Lid for the small white supply block on the side of a display. Visitors' staff plug in the power here and switch the display off.

Datum: the lid's centre; x down, y to the front, z outward.

- The block's case is 28 x 28 mm outside with 2 mm corner radii, and 24 x 24 mm inside. Two bosses for 2.2 mm tapping screws stand at (10.8, 10.8) and (-10.8, -10.8).
- Power socket: M8 thread, 8 mm long, with a 10 mm flange outside and a nut inside, 13 mm across flats and 4 mm high.
- Toggle switch: M6 bush, 8 mm long, from inside, with a nut outside, 10 mm across flats and 3 mm high. Its body is 13 x 8 mm and the lever throws along the 13 mm side. It must throw up and down, so that a finger does not turn the light display on the table.
- A plug is pushed in with up to 20 N.
- Quantity: five a year.

Everything here must fit behind a 24 mm square opening, so the layout comes first. An up-and-down throw puts the switch's 13 mm side upright, and socket and switch sit side by side along y. The switch goes to y = 7.3, where its body clears the case wall by 0.7 mm. The socket at y = -4.5 keeps the corners of its nut 0.3 mm from the switch. The nut must end with a flat toward the case wall, where a corner would just touch.

The lid is 3 mm thick. Socket and nut then use 7 mm of the 8 mm thread, and the switch 6 of its 8. Across the line of both holes, a 20 N push gives about 6 MPa, which is little for PLA.

I print it on its outer face, which comes out flat and clean. The holes are 8.3, 6.3 and, for the screws, 2.5 mm. Two lips behind, 12 mm long and 1.5 mm high, set the lid's height in the case with 0.15 mm of play above and below. Two screws in opposite corners are then enough.

The model, in CadQuery:

```python
"""Supply lid. Carries the supply socket and the switch; z = 0 is its outer face."""

import cadquery as cq

PRINT_PLAY = 0.3
LEAD_IN = 0.4
BLOCK_H = 28
BLOCK_D = 28
BLOCK_T, LID_T, LID_LIP_H, LID_LIP_L = 2, 3, 1.5, 12
JACK_Y, SWITCH_Y = -4.5, 7.3
JACK_D = 8
SWITCH_D = 6
SCREW_HOLE_D = 2.5
SCREW_AT = [(10.8, 10.8), (-10.8, -10.8)]

lips = (
    cq.Workplane("XY", origin=(0, 0, -LID_T))
    .rarray(BLOCK_H - 3 * BLOCK_T - PRINT_PLAY, 1, 2, 1)
    .rect(BLOCK_T, LID_LIP_L)
    .extrude(-LID_LIP_H)
)

lid = (
    cq.Workplane("XY")
    .rect(BLOCK_H, BLOCK_D)
    .extrude(-LID_T)
    .edges("|Z")
    .fillet(BLOCK_T)
    .faces(">Z")
    .edges()
    .chamfer(LEAD_IN)
    .union(lips)
)

result = (
    lid.copyWorkplane(cq.Workplane("XY"))
    .pushPoints([(0, JACK_Y)])
    .hole(JACK_D + PRINT_PLAY)
    .pushPoints([(0, SWITCH_Y)])
    .hole(SWITCH_D + PRINT_PLAY)
    .pushPoints(SCREW_AT)
    .hole(SCREW_HOLE_D)
)
```
